- Top and sides of a palm-sized folding quadcopter; it carries four arms. Datum: body centre, z from the table, nose toward −y.
- Arms turn about vertical axes at x ±18.6, y ±18.6. Open, they point 45° outward; they fold 100° toward nose or tail. Their round root is up to 8.8 mm across, z 13.6 to 21.2, with a 3.44 mm eye through its top 1 mm. The beam is 5.9 wide.
- A floor closes the body at z 12.5 to 13.5. Screws of 1.4 mm rise on the arm axes and clamp at z 14.7.
- Circuit board: top at z 21.25, screws at (±6.7, 11.5) and (±13.1, −0.8).
- Push switch at (0, 9.85), top at z 22.85, travel 0.15, worked by a finger from outside with up to 10 N.
- Tail lamps at x ±3.4, z 22; warm air leaves there too.
- Glued on top, each with 1.4 mm pegs: a panel (pegs at x ±10, y −8 and 9.5), a disc at (0, −4.9) and a cap over each arm axis.
- A nose piece is glued to the front, and its tongue runs back over the roof round the disc. Its camera mount, 10.1 wide and up to z 22.4, passes through the front wall.
- Two 0.5 mm motor leads leave each arm's top beside the eye and turn inward under the roof.
- Each arm brings 64 N·mm of upward bending.
- 200,000 a year; two mould slides at most.

Pivots, board mounts and a working key in one cheap piece call for injection-moulded ABS. The skirts are 1.0 mm thick and the roof up to 1.35.

- **Pivots:** a post at each arm axis is 3.2 mm at its tip and, with 0.5° of draft, 3.3 in the eye. That leaves 0.07 a side. A 4 mm collar ends 0.07 above the arm and stops it from rising.
- **Openings:** the skirt is left away where an arm swings. Its end is the open stop, drafted like the beam so that they touch over their whole height.
- **Key:** a tongue cut free by a 0.55 mm slot, with a plunger 0.15 above the switch. Its hinge is 0.7 thick and 1.8 long. Gap and travel make 0.3 mm at 4.35 mm from the hinge's middle, about 1.3 % strain.
- **Tail:** one slide forms two lamp windows and four vents. All else draws up and down.

CAD program (CadQuery, mm):

```python
"""Upper shell."""

import math
import cadquery as cq

HINGE = 18.6  # x and y of each folding hinge
CORNERS = {
    "front left": (1, -1, -45),
    "rear left": (1, 1, 45),
    "rear right": (-1, 1, 135),
    "front right": (-1, -1, -135),
}
THIN = 0.9
WALL = 1.0
ROOF = 1.35
DRAFT, RIB_DRAFT = 1.0, 0.5
PLAY, LEAD_IN = 0.1, 0.3
BELLY, CROWN, DOME_R = 12.5, 26.6, 100
WAIST, END, LOBE_R = 17.3, 15.4, 5.6
FLANK_R, END_R = 5.5, 2.0
BEVEL_W, BEVEL_H = 1.45, 1.7
MOUTH_X, MOUTH_TOP = 11.9, 21.4  # the opening in which an arm swings
HEM_H, HEM_STEP = 0.7, 0.12  # the skirt steps back along its lower edge
POST_D, COLLAR_D, POST_END, HINGE_PLAY = 3.3, 4.0, 14.7, 0.07
HUMP_R, HUMP_Y, HUMP_RISE, TAIL = 5.9, 12.3, 0.8, 16.3
BUTTON_R, BUTTON_SLOT, BUTTON_NECK, BUTTON_ROOT = 3.2, 0.55, 4.9, 15.1
SIGN_R, SIGN_W, SIGN_DEPTH = 2.3, 0.5, 0.15
BUTTON_HINGE_L, BUTTON_HINGE_T, PLUNGER_D, PLUNGER_Y, PLUNGER_GAP = 1.8, 0.7, 1.3, 9.85, 0.15
TAIL_LAMP_X, TAIL_WINDOW, TAIL_WINDOW_Z = 3.4, (2.0, 2.2), 22.0
TAIL_VENT_XS, TAIL_VENT, TAIL_VENT_Z = (7.6, 9.8), (1.1, 5.0), 19.5
WINDOW_W, WINDOW_TOP = 10.2, 22.7  # for the camera, behind the nose
PANEL_X = 13.4
PANEL_Y = 12.6
PANEL_NOTCH_R = 6.6
PANEL_NOTCH_Y = 12.9
PANEL_SINK = 0.4
PANEL_PEGS = [(sx * 10, y) for sx in (1, -1) for y in (-8, 9.5)]
PEG_D, PEG_L = 1.4, 2.2
PANEL_PEG_HOLE = 1.6  # wide enough for all four pegs at once; the seat locates the panel
CAP_W = 5.8
CAP_NOTCH = 2.5
DISC_Y = -4.9
PILLARS, PILLAR_END = [(sx * 13.1, -0.8) for sx in (1, -1)], 1.4  # the floor's pillars under the board; a screw, its head PILLAR_END below the board, ties each to the board and this shell
BEAM_W = 5.9
BEAM_TOP = 21.2
BEAM_BOTTOM = 13.6
KNUCKLE_EDGE = 0.7
BOSS_D = 3.1
BOARD_T = 0.8
BOARD_Z = 20.45
BOARD_TOP = BOARD_Z + BOARD_T
BOARD_SCREWS = [(-6.7, 11.5), (6.7, 11.5)]
SWITCH_H = 1.6
SCREW_L = 5
BOARD_SCREW_L = 4
PILOT_D = 1.1
TIP_ROOM = 0.55
HINGES = [cq.Location((sx * HINGE, sy * HINGE, 0), (0, 0, 1), heading) for sx, sy, heading in CORNERS.values()]


def lean(height, angle=DRAFT):
    return height * math.tan(math.radians(angle))


def dome_z(x, y, rise=0.0):
    return CROWN - DOME_R + math.sqrt((DOME_R + rise) ** 2 - x * x - y * y)


def dome(rise=0.0):
    """The ball whose cap is the body's back, grown by rise."""
    ball = cq.Workplane().sphere(DOME_R + rise)
    return ball.rotate((0, 0, 0), (0, 1, 0), 90).translate((0, 0, CROWN - DOME_R))


def prism(plan, bottom, top, taper=0.0):
    """A plan drawn on z = 0, carried from one height to another and narrowing on its way."""
    return cq.Workplane(origin=(0, 0, bottom)).placeSketch(plan).extrude(top - bottom, taper=taper)


def at(places, body):
    """A copy of a body at each of the places."""
    return cq.Workplane(obj=cq.Compound.makeCompound([body.val().moved(place) for place in places]))


def pin(d, root, tip, taper=RIB_DRAFT):
    """A drafted round post or core pin on the z axis, d across at its tip."""
    return (
        cq.Workplane("XZ")
        .polyline([(0, root), (d / 2 + lean(abs(tip - root), taper), root), (d / 2, tip), (0, tip)])
        .close()
        .revolve(360, (0, 0, 0), (0, 1, 0))
    )


def pilot(mouth, grip):
    """The core pin of a tapping screw's hole, which runs up from its mouth."""
    return pin(PILOT_D - lean(grip), mouth, mouth + grip + TIP_ROOM, 0.6)


def pad(plan, rise, edge=0.0, bottom=BELLY, taper=0.0):
    """A plan raised over the dome, with a rounded edge."""
    raised = prism(plan, bottom, CROWN + 2, taper).intersect(dome(rise))
    if edge:
        raised = raised.faces("%SPHERE").edges().fillet(edge)
    return raised


def body_plan(inset=0.0):
    """Four round lobes, joined by hollow flanks and ends."""
    hinge = cq.Vector(HINGE, HINGE)
    flank = cq.Vector(WAIST + FLANK_R, HINGE - math.sqrt((LOBE_R + FLANK_R) ** 2 - (WAIST + FLANK_R - HINGE) ** 2))
    end = cq.Vector(HINGE - math.sqrt((LOBE_R + END_R) ** 2 - (END + END_R - HINGE) ** 2), END + END_R)
    a, tip, b = (hinge + way.normalized() * (LOBE_R - inset) for way in (flank - hinge, hinge, end - hinge))
    side, wall = WAIST - inset, END - inset
    outline = (
        cq.Workplane()
        .moveTo(side, -flank.y)
        .lineTo(side, flank.y)
        .tangentArcPoint((a.x, a.y), relative=False)
        .threePointArc((tip.x, tip.y), (b.x, b.y))
        .tangentArcPoint((end.x, wall), relative=False)
        .lineTo(-end.x, wall)
        .tangentArcPoint((-b.x, b.y), relative=False)
        .threePointArc((-tip.x, tip.y), (-a.x, a.y))
        .tangentArcPoint((-side, flank.y), relative=False)
        .lineTo(-side, -flank.y)
        .tangentArcPoint((-a.x, -a.y), relative=False)
        .threePointArc((-tip.x, -tip.y), (-b.x, -b.y))
        .tangentArcPoint((-end.x, -wall), relative=False)
        .lineTo(end.x, -wall)
        .tangentArcPoint((b.x, -b.y), relative=False)
        .threePointArc((tip.x, -tip.y), (a.x, -a.y))
        .tangentArcPoint((side, -flank.y), relative=False)
        .close()
    )
    return cq.Sketch().face(outline.val())


def hull(inset=0.0, drop=0.0):
    """The body's outer form: drafted skirts, a domed back and a bevel all round."""
    form = pad(body_plan(inset), -drop, taper=DRAFT)
    rim = form.faces("%SPHERE").edges()
    shrink = 1 - 0.4 * inset
    lengths = [BEVEL_W * shrink, BEVEL_H * shrink]  # along the back, down the skirt
    # A chamfer's first length lies on the first face that holds the edge
    first = next(face for face in form.val().Faces() if any(edge.isSame(rim.val()) for edge in face.Edges()))
    if first.geomType() != "SPHERE":
        lengths.reverse()
    return rim.chamfer(*lengths)


def hump_plan(inset=0.0):
    r, top, corner = HUMP_R - inset, TAIL - inset, 1.6 - inset
    outline = (
        cq.Workplane()
        .moveTo(r, HUMP_Y)
        .lineTo(r, top - corner)
        .tangentArcPoint((r - corner, top), relative=False)
        .lineTo(corner - r, top)
        .tangentArcPoint((-r, top - corner), relative=False)
        .lineTo(-r, HUMP_Y)
        .threePointArc((0, HUMP_Y - r), (r, HUMP_Y))
        .close()
    )
    return cq.Sketch().face(outline.val())


def mouth_plan():
    """Where the skirt is left away at one corner: from the arm's open stop round to the end wall."""
    side = (BEAM_W / 2 + lean(BEAM_BOTTOM - BELLY, RIB_DRAFT)) / math.sqrt(2)  # drafted like the beam, which so lies on it from top to bottom
    corner = [(HINGE + side, HINGE - side), (HINGE + side + 6, HINGE - side + 6), (HINGE + side + 6, HINGE + 8),
              (MOUTH_X, HINGE + 8), (MOUTH_X, END - 2), (END - 0.5, END - 2)]
    return cq.Sketch().polygon([*corner, corner[0]])


def window_plan():
    return cq.Sketch().push([(0, -END)]).rect(WINDOW_W + 2 * lean(WINDOW_TOP - BELLY), 4)


def panel_plan(grow=0.0):
    """Two round-ended legs and a bridge between the nose's tongue and the button's hump."""
    r = (PANEL_X - PANEL_NOTCH_R) / 2
    leg = cq.Vector(PANEL_X - r, PANEL_Y - r)
    notch = cq.Vector(0, PANEL_NOTCH_Y)
    turn = leg + (notch - leg).normalized() * (r + grow)
    inner, outer = PANEL_NOTCH_R - grow, PANEL_X + grow
    toe = -leg.y - r - grow
    outline = (
        cq.Workplane()
        .moveTo(-inner, DISC_Y)
        .threePointArc((0, DISC_Y + inner), (inner, DISC_Y))
        .lineTo(inner, -leg.y)
        .threePointArc((leg.x, toe), (outer, -leg.y))
        .lineTo(outer, leg.y)
        .tangentArcPoint((turn.x, turn.y), relative=False)
        .threePointArc((0, notch.y - (notch - turn).Length), (-turn.x, turn.y))
        .tangentArcPoint((-outer, leg.y), relative=False)
        .lineTo(-outer, -leg.y)
        .threePointArc((-leg.x, toe), (-inner, -leg.y))
        .close()
    )
    return cq.Sketch().face(outline.val())


def lead_way_plan():
    """Over each knuckle and inward from it, where the roof is thin to let the motor's leads turn."""
    return cq.Sketch().push([hinge * cq.Location((-2.4, 0, 0)) for hinge in HINGES]).slot(2.6, 6.4)


def shell_room():
    """All that the upper shell covers, with the seats of the four knuckles and the bay under the button."""
    return (
        prism(body_plan(WALL), BELLY, MOUTH_TOP, DRAFT)
        .faces(">Z")
        .edges()
        .chamfer(KNUCKLE_EDGE + PLAY)
        .union(hull(WALL, ROOF))
        .union(hull(WALL + 0.02, WALL).intersect(prism(lead_way_plan(), MOUTH_TOP - 1, CROWN, DRAFT)))
        .union(pad(hump_plan(WALL), HUMP_RISE - THIN, taper=RIB_DRAFT))
    )


def button_plan(grow=0.0):
    """The key is a tongue of the shell, joined to the hump at its rear."""
    r, neck = BUTTON_R + grow, BUTTON_NECK / 2 + grow
    shoulder = HUMP_Y + math.sqrt(r * r - neck * neck)
    outline = (
        cq.Workplane()
        .moveTo(-neck, shoulder)
        .threePointArc((0, HUMP_Y - r), (neck, shoulder))
        .lineTo(neck, BUTTON_ROOT)
        .lineTo(-neck, BUTTON_ROOT)
        .close()
    )
    return cq.Sketch().face(outline.val())


def tail_openings():
    """Two windows for the tail lamps, and four slots by which warm air leaves."""
    start = (0, END - WALL - 0.3, 0)
    windows = (
        cq.Workplane("XZ", origin=start)
        .pushPoints([(sx * TAIL_LAMP_X, TAIL_WINDOW_Z) for sx in (1, -1)])
        .rect(*TAIL_WINDOW)
        .extrude(-3)
        .edges("|Y")
        .fillet(0.5)
    )
    vents = (
        cq.Workplane("XZ", origin=start)
        .pushPoints([(sx * x, TAIL_VENT_Z) for sx in (1, -1) for x in TAIL_VENT_XS])
        .slot2D(TAIL_VENT[1], TAIL_VENT[0], 90)
        .extrude(-3)
    )
    return windows.union(vents)


def power_sign_plan():
    return (
        cq.Sketch()
        .push([(0, HUMP_Y)])
        .circle(SIGN_R + SIGN_W / 2)
        .circle(SIGN_R - SIGN_W / 2, mode="s")
        .reset()
        .push([(0, HUMP_Y + SIGN_R)])
        .rect(SIGN_R * 1.3, 2 * SIGN_R, mode="s")
        .reset()
        .push([(0, HUMP_Y + (SIGN_R + SIGN_W) / 2)])
        .rect(SIGN_W, SIGN_R + SIGN_W)
        .reset()
    )


def make_upper_shell():
    board_screws = [cq.Location((x, y, 0)) for x, y in BOARD_SCREWS]
    pillars = [cq.Location((x, y, 0)) for x, y in PILLARS]

    # Pivot posts and board bosses
    post = pin(POST_D - 0.1, CROWN, POST_END).faces("<Z").edges().chamfer(LEAD_IN)
    inside = (
        at(HINGES, post)
        .union(at(HINGES, pin(COLLAR_D, CROWN, BEAM_TOP + HINGE_PLAY)))
        .union(at(board_screws + pillars, pin(BOSS_D, CROWN, BOARD_TOP)))
        .intersect(dome(-0.6))
    )
    hem = (
        cq.Workplane(origin=(0, 0, BELLY))
        .rect(4 * HINGE, 4 * HINGE)
        .extrude(HEM_H)
        .cut(prism(body_plan(HEM_STEP), BELLY, BELLY + HEM_H))
        .cut(prism(hump_plan(HEM_STEP), BELLY, BELLY + HEM_H))
    )
    mouths = (
        prism(mouth_plan(), BELLY, MOUTH_TOP, RIB_DRAFT)
        .mirror("YZ", union=True)
        .mirror("XZ", union=True)
    )
    shell = (
        hull()
        .union(pad(hump_plan(), HUMP_RISE, 1.1, taper=RIB_DRAFT))
        .cut(hem)
        .cut(shell_room())
        .cut(mouths)
        .cut(prism(window_plan(), BELLY, WINDOW_TOP, DRAFT))
        .cut(tail_openings())
        .union(inside)
    )

    # The hinge cap alone roofs the lobe's tip
    cap_seat = cq.Workplane(origin=(CAP_NOTCH, 0, MOUTH_TOP)).box(
        LOBE_R + 1 - CAP_NOTCH, CAP_W - 0.8, CROWN - MOUTH_TOP, centered=(False, True, False)
    )
    shell = shell.cut(at(HINGES, cap_seat))

    # Seat of the top panel
    shell = shell.cut(prism(panel_plan(PLAY), MOUTH_TOP, CROWN + 1).cut(dome(-PANEL_SINK)))

    # Power key: cut free but for its root, which is thinned from below, with its sign and the plunger over the switch
    neck = (
        button_plan(BUTTON_SLOT / 2)
        .push([(0, BUTTON_ROOT - BUTTON_HINGE_L - 5)])
        .rect(10, 10, mode="s")
        .reset()
    )
    slot = prism(button_plan(BUTTON_SLOT), MOUTH_TOP, CROWN + 2).cut(prism(button_plan(), MOUTH_TOP, CROWN + 2))
    sign = prism(power_sign_plan(), MOUTH_TOP, CROWN + 2).cut(dome(HUMP_RISE - SIGN_DEPTH))
    plunger = pin(PLUNGER_D, dome_z(0, PLUNGER_Y, HUMP_RISE - THIN / 2), BOARD_TOP + SWITCH_H + PLUNGER_GAP)
    shell = (
        shell.cut(pad(neck, HUMP_RISE - BUTTON_HINGE_T, bottom=MOUTH_TOP))
        .cut(slot)
        .cut(sign)
        .union(plunger.translate((0, PLUNGER_Y, 0)))
    )

    # Holes for the trim's pegs
    panel_holes = cq.Workplane(origin=(0, 0, CROWN - 4)).pushPoints(PANEL_PEGS).circle(PANEL_PEG_HOLE / 2).extrude(5)
    disc_hole = cq.Workplane(origin=(0, DISC_Y, CROWN - 4)).circle(PEG_D / 2 + 0.03).extrude(5)
    cap_hole = cq.Workplane(origin=(0, 0, dome_z(HINGE, HINGE) - PEG_L - 0.3)).circle(PEG_D / 2 + 0.03).extrude(5)
    shell = shell.cut(panel_holes).cut(disc_hole).cut(at(HINGES, cap_hole))

    # Pilots for the tapping screws
    return (
        shell.cut(at(HINGES, pilot(POST_END, SCREW_L - THIN)))
        .cut(at(board_screws, pilot(BOARD_TOP, BOARD_SCREW_L - BOARD_T)))
        .cut(at(pillars, pilot(BOARD_TOP, SCREW_L - PILLAR_END - BOARD_T)))
    )


result = make_upper_shell()
```
